- Final gear of a slow indoor drive: it turns a crank at 15 rpm with up to 0.68 N m, three times slower than its pinion.
- Pinion: 10 teeth, module 2, 20°, profile shift +0.4, face 6.6 mm, centres 40.8 mm apart.
- Runs on a fixed 5 mm steel axle between two 1 mm washers. The rear one bears on the axle's hexagon, 12 mm across flats; around that, 9 mm are free behind the gear out to 25 mm from the axis, enough for a screw's head.
- Crank: 5 mm thick, lies on the gear's front face. It has an 18 mm square opening on the axis and, 19 mm from the axis and opposite the middle of one side of the square, an 8 mm boss that reaches 5 mm back and holds an M3 thread.
- The front washer and its ring must be fitted, and seen, through the crank's opening.
- Five needed per year.

Three to one on 10 teeth means 30 teeth, 60 mm on the pitch circle. The pinion's shift accounts for the extra 0.8 mm between centres, so this gear keeps standard teeth.

At 0.675 N m the tooth force is 22.5 N. Over some 6 mm of shared face that is 22.5 / (6 × 2 × 0.36), about 5 MPa at the root, so solid printed PLA will do.

The crank must not slip, and a screw alone would let it. A 17.8 mm square hub, 5 mm high, fills its opening and carries the torque. The hub is hollow, 13 mm square, which gives room for washer and ring and keeps them in sight. A counterbore of 8.4 mm takes the crank's boss, and a screw from behind clamps through the 3 mm left under it.

It prints teeth down with the hub upward. The bore comes out small and is drilled to 5.1 mm.

The part in FreeCAD (millimetres):

```python
"""Gear. Its hollow square hub keys the crank, and a screw from behind holds the crank on."""

from math import acos, cos, degrees, pi, radians, sin, tan

import FreeCAD as App
import Part
from FreeCAD import Vector

LEAD_IN = 0.4  # chamfer on the edges of the hub's end
RUN = 0.4  # play round the crank's boss
SLIP = 0.2  # play of a pilot
M3_CLEAR = 3.4
MODULE, PRESSURE_ANGLE, BACKLASH = 2, 20, 0.3
GEAR_TEETH, GEAR_T, GEAR_BORE = 30, 8, 5.1  # width and bore
HUB, WINDOW = 18, 13
CRANK_BOSS_AT, CRANK_BOSS_D, CRANK_BOSS_L = (19, 0), 8, 5
LINK_T = 5


def polar(radius, angle):
    return Vector(radius * cos(radians(angle)), radius * sin(radians(angle)), 0)


def level(part, z):
    """The edges of a part that lie flat at height z."""
    return [edge for edge in part.Edges if abs(edge.BoundBox.ZMin - z) + abs(edge.BoundBox.ZMax - z) < 1e-3]


def spline(points):
    curve = Part.BSplineCurve()
    curve.interpolate(points)
    return curve.toShape()


def square_prism(size, height, z):
    return Part.makeBox(size, size, height, Vector(-size / 2, -size / 2, z))


def tooth_outline(teeth, shift, addendum=1):
    """Involute teeth with the first one on +x."""
    pressure = radians(PRESSURE_ANGLE)
    pitch = MODULE * teeth / 2
    base, tip, root = pitch * cos(pressure), pitch + MODULE * (addendum + shift), pitch - MODULE * (1.25 - shift)
    thickness = MODULE * (pi / 2 + 2 * shift * tan(pressure)) - BACKLASH / 2
    radii = [base + (tip - base) * (k / 6) ** 1.5 for k in range(7)]
    flank = [(r, degrees(thickness / pitch / 2 + tan(pressure) - pressure - tan(acos(base / r)) + acos(base / r))) for r in radii]
    foot, land, step = flank[0][1], flank[-1][1], 360 / teeth
    edges = []
    for k in range(teeth):
        middle = k * step
        rise = [polar(r, middle - half) for r, half in flank]
        fall = [polar(r, middle + half) for r, half in reversed(flank)]
        root_start, root_end = polar(root, middle + foot), polar(root, middle + step - foot)
        edges += [
            Part.LineSegment(polar(root, middle - foot), rise[0]).toShape(),
            spline(rise),
            Part.Arc(rise[-1], polar(tip, middle), fall[0]).toShape(),
            spline(fall),
            Part.LineSegment(fall[-1], root_start).toShape(),
            Part.Arc(root_start, polar(root, middle + step / 2), root_end).toShape(),
        ]
    return Part.Face(Part.Wire(edges))


outline = tooth_outline(GEAR_TEETH, 0).rotated(Vector(0, 0, 0), Vector(0, 0, 1), 180 / GEAR_TEETH)
gear = outline.extrude(Vector(0, 0, GEAR_T))
hub = square_prism(HUB - SLIP, LINK_T, GEAR_T).cut(square_prism(WINDOW, LINK_T, GEAR_T))
gear = gear.fuse(hub).removeSplitter()
gear = gear.makeChamfer(LEAD_IN, level(gear, GEAR_T + LINK_T))

bore = Part.makeCylinder(GEAR_BORE / 2, GEAR_T)
screw_hole = Part.makeCylinder(M3_CLEAR / 2, GEAR_T, Vector(*CRANK_BOSS_AT, 0))
boss_seat = Part.makeCylinder((CRANK_BOSS_D + RUN) / 2, CRANK_BOSS_L, Vector(*CRANK_BOSS_AT, GEAR_T - CRANK_BOSS_L))
gear = gear.cut(bore).cut(screw_hole).cut(boss_seat)

result = gear
Part.show(result)
```
